Behind a robot's wrist fork sits the part that holds both wrist drives. Datum: the fork's end face on the roll axis, z rearward, in mm.

- Fork: M6 threads at (±12, ±37), 8 mm dowel holes at (0, ±37). The same face must press on a shim, 90 to 95 in diameter, that clamps a bearing.
- Drives at x ±31: mounting faces at z 26, pilots 40 x 2.5, M4 on 63 circles at 45°. Their couplings turn at z 22 and forward: 20 mm at x −31, 16 mm at x +31.
- A bearing cartridge's flange, 27.5 x 2, lies on the fork at x −31.
- Two bars bring the roll torque, 270 N m at peak, to the rear face: M6 at (±22, ±47.5), 6 mm dowels at (0, ±47.5).
- Fixed parts all round: bore 100 up to z 9.3, then 129.

200 a year.

A stepped disc answers the fixed parts. Its front is 96 mm across, enough to cover the shim and 2 mm clear of the 100 mm bore. From z 12 it widens to 124 mm, so that the bars' screws fit. It is turned from 6061, and then both drive seats are bored in one clamping, which keeps the two shafts parallel and 62 mm apart.

The roll torque mustn't rely on friction. Two 8 mm dowels, 74 mm apart, take 270 / 0.074 = 3.6 kN each: about 73 MPa in shear in the round one, and 120 in the other, which is relieved to a diamond. They also line the drives up with their pinions. The bars have dowels of their own.

Four M6 screws pull the disc to the fork. Their heads are sunk 14 mm, below the drives' faces, with 12 mm of metal under them.

The couplings run in holes of 21 and 17 mm, half a millimetre clear all round. A 2 mm recess in the front takes the cartridge's flange, so the same screws hold the cartridge in place.

The model, in build123d:

```python
"""Motor carrier. The origin lies on the roll axis, 110 mm in front of the fork's end face, and z points forward: the brief's z is -110 - z here."""

import math
from collections import namedtuple
from build123d import *

PITCH = {3: 0.5, 4: 0.7, 5: 0.8, 6: 1, 8: 1.25, 10: 1.5, 12: 1.75, 16: 2}
CLEAR = {3: 3.4, 4: 4.5, 5: 5.5, 6: 6.6, 8: 9, 10: 11, 12: 13, 16: 17.5}
DRILL_POINT = 140
LEAD_IN = 0.5
Cut = namedtuple("Cut", "kind way level points d depth pitch", defaults=[0])


def drilled(way, level, points, d, depth):
    return Cut("drill", way, level, points, d, depth)


def tapped(way, level, points, d, depth, pitch=0):
    return Cut("tap", way, level, points, d, depth, pitch or PITCH[d])


def reamed(way, level, points, d, depth):
    return Cut("ream", way, level, points, d, depth)


def bored(way, level, points, d, depth):
    """A fitted seat with a lead-in."""
    return Cut("bore", way, level, points, d, depth)


def sunk(way, level, points, d, depth):
    """A counterbore, spot face or round pocket."""
    return Cut("sink", way, level, points, d, depth)


def ring(d, angles, centre=(0, 0)):
    """Points on a pitch circle: so many, evenly spaced half a step off the first axis, or at these angles."""
    if isinstance(angles, int):
        angles = [(k + 0.5) * 360 / angles for k in range(angles)]
    return [(centre[0] + d / 2 * math.cos(math.radians(a)), centre[1] + d / 2 * math.sin(math.radians(a))) for a in angles]


def corners(u, v, centre=(0, 0)):
    return [(centre[0] + a * u, centre[1] + b * v) for a, b in ((1, 1), (-1, 1), (-1, -1), (1, -1))]


Plug = namedtuple("Plug", "name boss")  # a motor's power plug, and the length of its socket's boss along the motor
LIGHT_PLUG = Plug("Mini-Fit 2x2", 14)
Motor = namedtuple("Motor", "frame length flange pilot pcd screw shaft reach key sockets name grams tapped plug", defaults=[False, LIGHT_PLUG])
WRIST_MOTOR = Motor(55, 145, 8, 40, 63, 4, 10, 20, (3, 1.2), "end", "AC servo motor 55, 420 W, 0.8 N m at 5000 rpm, 8000 rpm at most, 400 V 1.2 A", 1600)
NECK_END = -101.5
WRIST_BEARING = (90, 106, 8)
BEARING_SHIM = 0.5
FORK_END = NECK_END - WRIST_BEARING[2] - BEARING_SHIM
SHAFT_X = 31
SHAFTS = [(-SHAFT_X, 0), (SHAFT_X, 0)]
CARTRIDGE_FLANGE = (27.5, 2)
CARRIER_STEP, CARRIER_BACK, CARRIER_D, CARRIER_SCREWS = FORK_END - 12, FORK_END - 26, 124, corners(12, 37)
CARRIER_DOWELS = [(0, 37), (0, -37)]  # line the drives up with their pinions, and carry the roll torque
CAGE_T = 12
CAGE_FLAT = 30
CAGE_FOOT_SCREWS = corners(22, 47.5)
CAGE_HUB_SCREWS = corners(22, CAGE_FLAT + CAGE_T / 2)
CAGE_FOOT_DOWELS, CAGE_HUB_DOWELS = ([(0, y) for _, y in screws[::2]] for screws in (CAGE_FOOT_SCREWS, CAGE_HUB_SCREWS))
CARRIER_CUTS = [bored("-Z", CARRIER_BACK, SHAFTS, WRIST_MOTOR.pilot, 3), *(drilled("-Z", CARRIER_BACK + 3, [shaft], d, 24) for shaft, d in zip(SHAFTS, (21, 17))),
                reamed("-Z", CARRIER_BACK, CARRIER_DOWELS, 8, FORK_END - CARRIER_BACK + 1), reamed("-Z", CARRIER_BACK, CAGE_FOOT_DOWELS, 6, 9),
                sunk("+Z", FORK_END, SHAFTS[:1], CARTRIDGE_FLANGE[0] + 1, CARTRIDGE_FLANGE[1]),
                tapped("-Z", CARRIER_BACK, [p for at in SHAFTS for p in ring(WRIST_MOTOR.pcd, 4, at)], 4, 16), drilled("-Z", CARRIER_STEP, CARRIER_SCREWS, CLEAR[6], 13),
                sunk("-Z", CARRIER_BACK, CARRIER_SCREWS, 11, CARRIER_STEP - CARRIER_BACK), tapped("-Z", CARRIER_BACK, CAGE_FOOT_SCREWS, 6, 16)]


def facing(way):
    return Vector(*((1 if way[0] == "+" else -1) * (axis == way[1]) for axis in "XYZ"))


def spot(way, level, point):
    """The point of a face square to an axis, from its two other coordinates."""
    place = list(point)
    place.insert("XYZ".index(way[1]), level)
    return Vector(*place)


def spots(way, level, points):
    return [Plane(spot(way, level, p), z_dir=facing(way)).location for p in points]


def steps(start, *lengths, inside=False, lead=LEAD_IN):
    """A turned contour of (diameter, z) from (diameter, end z) steps, with its outer edges chamfered."""
    sign, points, z0 = -1 if inside else 1, [], start
    for k, (d, z1) in enumerate(lengths):
        proud = [not 0 <= n < len(lengths) or sign * (d - lengths[n][0]) > 2 * lead + 0.5 for n in (k - 1, k + 1)]
        points += [(d - sign * 2 * lead, z0), (d, z0 + lead)] if d and proud[0] else [(d, z0)]
        points += [(d, z1 - lead), (d - sign * 2 * lead, z1)] if d and proud[1] else [(d, z1)]
        z0 = z1
    return points


def half_section(outside, inside=None):
    """Both contours rise in z. A third number on an outside point is the radius of the arc that ends there."""
    points = [*outside, *reversed(inside or [(0, outside[0][1]), (0, outside[-1][1])])]
    edges = []
    for (d0, z0, *_), (d1, z1, *arc) in zip(points, points[1:] + points[:1]):
        a, b = Vector(d0 / 2, 0, z0), Vector(d1 / 2, 0, z1)
        if arc:
            bulge = arc[0] - math.sqrt(arc[0] ** 2 - (b - a).length ** 2 / 4)
            edges.append(Edge.make_three_point_arc(a, (a + b) / 2 + Vector((b - a).Z, 0, (a - b).X).normalized() * bulge, b))
        elif (b - a).length > 1e-6:
            edges.append(Edge.make_line(a, b))
    return Face(Wire(edges))


def turn(outside, inside=None):
    revolve(half_section(outside, inside), Axis.Z)


def pilot_hole(cut):
    """Diameter and depth of the drill that goes first."""
    return {"drill": (cut.d, cut.depth), "tap": (round(cut.d - cut.pitch + 0.01, 1), cut.depth + 3 * cut.pitch),
            "ream": (cut.d - (0.2 if cut.d < 13 else 0.5), cut.depth + 0.5)}[cut.kind]


def machine(cuts):
    """Takes holes, threads, seats and counterbores out of the part."""
    for cut in cuts:
        if cut.kind in ("sink", "bore"):
            contour = [(cut.d, -cut.depth)]
        else:
            d, depth = pilot_hole(cut)
            contour = [(0, -depth - d / 2 / math.tan(math.radians(DRILL_POINT / 2))), (d, -depth), (d, -cut.depth), (cut.d, -cut.depth)]
        contour += [(cut.d, -LEAD_IN), (cut.d + 2 * LEAD_IN, 0)] if cut.kind == "bore" else [(cut.d, 0)]
        tool = Solid.revolve(half_section(contour), 360, Axis.Z)
        add([place * tool for place in spots(cut.way, cut.level, cut.points)], mode=Mode.SUBTRACT)


CARRIER = (steps(CARRIER_BACK, (CARRIER_D, CARRIER_STEP), (96, FORK_END)),)
contours = CARRIER
cuts = CARRIER_CUTS

with BuildPart() as piece:
    turn(*contours)
    machine(cuts)

result = piece.part
```
